Four posts inside a spin coater's case carry one plate, from which the motor hangs and on which the spindle's cover stands. Measured from the motor's axis and the posts' top faces, the posts are 16 mm across, tapped M5 and set on an 84 mm square; the NEMA 23 motor has a 57 mm flange with 4.5 mm holes on a 47.14 mm square and a pilot of 38.1 x 1.6 mm; the aluminium cover, 42 mm across, has a spigot of 38.16 js8 x 4.5 mm that must hold by its fit alone, and its shaft seal must run true to the motor. A bracket stands 54.5 mm ahead and a sheet floor lies 15.5 mm up; the plate bears 50 N downward when the chuck is pushed on and 0.30 N m of motor torque, in a room at 10 to 35 °C, and 300 are made a year.

One bore does the main work. It is 38.1 H7 right through, so it centres the motor from below and the cover from above, and the seal shares the motor's axis. The cover's spigot is 0.016 to 0.079 mm tight in it. Aluminium expands more than steel, so warmth from the motor tightens this fit.

The load is small: 50 N across the 84 mm span gives 1,050 N mm, or 1.5 MPa beside the bore. Fits and threads set the 8 mm thickness instead. Pilot and spigot together fill 6.1 mm of the bore, and the four M4 threads for the motor get two diameters of length.

The plate is 104 mm square. Its 10 mm corners are concentric with the post holes and leave 2 mm round each post. At 8 mm it also leaves 7.5 mm under the sheet floor for the M5 heads.

S235 is laser-cut from thicker plate, faced on both sides, bored, drilled and tapped, then zinc plated against rust.

CAD program (build123d, mm):

```python
"""Motor plate."""

from build123d import *

CLEAR = {2: 2.4, 3: 3.4, 4: 4.5, 5: 5.5}  # ISO 273 clearance holes
LEAD_IN = 0.5
POST_PITCH = 84
PLATE_W, PLATE_T, PLATE_R = 104, 8, 10
MOTOR_PILOT = 38.1
MOTOR_PITCH = 47.14


def square_of(pitch):
    return [(x * pitch / 2, y * pitch / 2) for x in (-1, 1) for y in (-1, 1)]


with BuildPart() as plate:
    with BuildSketch():
        RectangleRounded(PLATE_W, PLATE_W, PLATE_R)
    extrude(amount=PLATE_T)
    Hole(MOTOR_PILOT / 2)  # H7; centres the motor from below and the cover from above
    chamfer(plate.edges(Select.LAST).filter_by(GeomType.CIRCLE), LEAD_IN)
    with Locations(*square_of(POST_PITCH)):
        Hole(CLEAR[5] / 2)
    with Locations(*square_of(MOTOR_PITCH)):
        Hole(4 / 2)  # M4

result = plate.part
```
